We need the floor bearers for a raised service platform on a welding gantry. Seven lie side by side between two parallel box beams whose facing sides are 1400 mm apart; each is welded to both.

Measure heights from the beams' common underside. The floor is 4 mm steel sheet and must lie at 160 mm, level with the rear beam's top. Nothing may hang below zero.

The worst-placed bearer may take a 370 kg welding source and a 1 kN person, both near mid-span. The two outermost also carry railing posts on feet 60 mm square, welded on top; someone leaning on the railing pushes 1 kN sideways, 1.16 m above the bearer. Indoors, painted with the frame. Yearly need: 210.

Box tube suits both loads, because the outer bearers are twisted as well as bent. I choose 160 × 80 × 5 mm in S235, sawn square to 1400 mm. The 160 mm depth fills the height allowed and puts the floor level with the rear beam.

- **Bending:** 4.6 kN at mid-span gives 4.6 × 1.4 / 4 = 1.6 kN m, about 17 MPa, with 0.2 mm of sag.
- **Twist:** 1 kN at 1.24 m above the tube's centre gives about 11 MPa of shear in the closed section.

Stress does not decide the 80 mm width. Between its rounded corners the top has 65 mm of flat, which takes the 60 mm railing foot. The tube has no holes: floor, feet and beams are all welded to it.

CAD program (build123d, mm):

```python
"""Joist, along y. z = 0 is the middle of its depth; the beams' underside, the brief's zero, is at z = -80."""

from build123d import *

COUNTERSINK = 22.4


def box_tube(w, h, wall):
    return {"type": "box", "w": w, "h": h, "wall": wall, "r": 1.5 * wall}


BEAM = box_tube(250, 350, 10)
BEAM_Y = BEAM["w"] / 2
POST_Y = (BEAM_Y, 1750)
REAR_BEAM = box_tube(200, 160, 6)
JOIST = box_tube(160, 80, 5)
PLATFORM_REAR = POST_Y[1] + REAR_BEAM["w"] / 2
JOIST_L = PLATFORM_REAR - REAR_BEAM["w"] - BEAM["w"]


def section(stock, axis="Z", at=0):
    """A stock section, square to the axis."""
    with BuildSketch({"X": Plane.YZ, "Y": Plane.ZX, "Z": Plane.XY}[axis].offset(at)) as face:
        if stock["type"] == "box":
            RectangleRounded(stock["w"], stock["h"], stock["r"])
            RectangleRounded(stock["w"] - 2 * stock["wall"], stock["h"] - 2 * stock["wall"], stock["r"] - stock["wall"], mode=Mode.SUBTRACT)
        elif stock["type"] == "rect":
            Rectangle(stock["w"], stock["h"])
        else:
            Circle(stock["d"] / 2)
            if "wall" in stock:
                Circle(stock["d"] / 2 - stock["wall"], mode=Mode.SUBTRACT)
    return face.sketch


def pilot(bore):
    """Diameter and depth of the drilling under a blind thread or seat."""
    return (round(bore.d - bore.pitch, 1), bore.depth + 3 * bore.pitch) if bore.pitch else (bore.d - 0.25, bore.depth + 0.5)


def drill(bores):
    """Cuts holes in the piece that is being built; threads stand at their major diameter."""
    cutters = []
    for bore in bores:
        at, way = Vector(bore.at), Vector(bore.way)
        cutters.append(Solid.make_cylinder(bore.d / 2, bore.depth, Plane(at, z_dir=way)))
        if bore.kind == "sunk":
            cutters.append(Solid.make_cone(COUNTERSINK / 2, bore.d / 2, (COUNTERSINK - bore.d) / 2, Plane(at, z_dir=way)))
        elif bore.kind in ("blind tap", "seat", "pocket"):
            d, depth = (bore.d, bore.depth) if bore.kind == "pocket" else pilot(bore)
            cutters += [Solid.make_cylinder(d / 2, depth, Plane(at, z_dir=way)), Solid.make_cone(d / 2, 0, 0.3 * d, Plane(at + way * depth, z_dir=way))]
    for cutter in cutters:
        add(cutter, mode=Mode.SUBTRACT)


stock = JOIST
length = JOIST_L
axis = "Y"
bores = ()
start = 0

with BuildPart() as piece:
    extrude(section(stock, axis, start), length)
    drill(bores)

result = piece.part
```
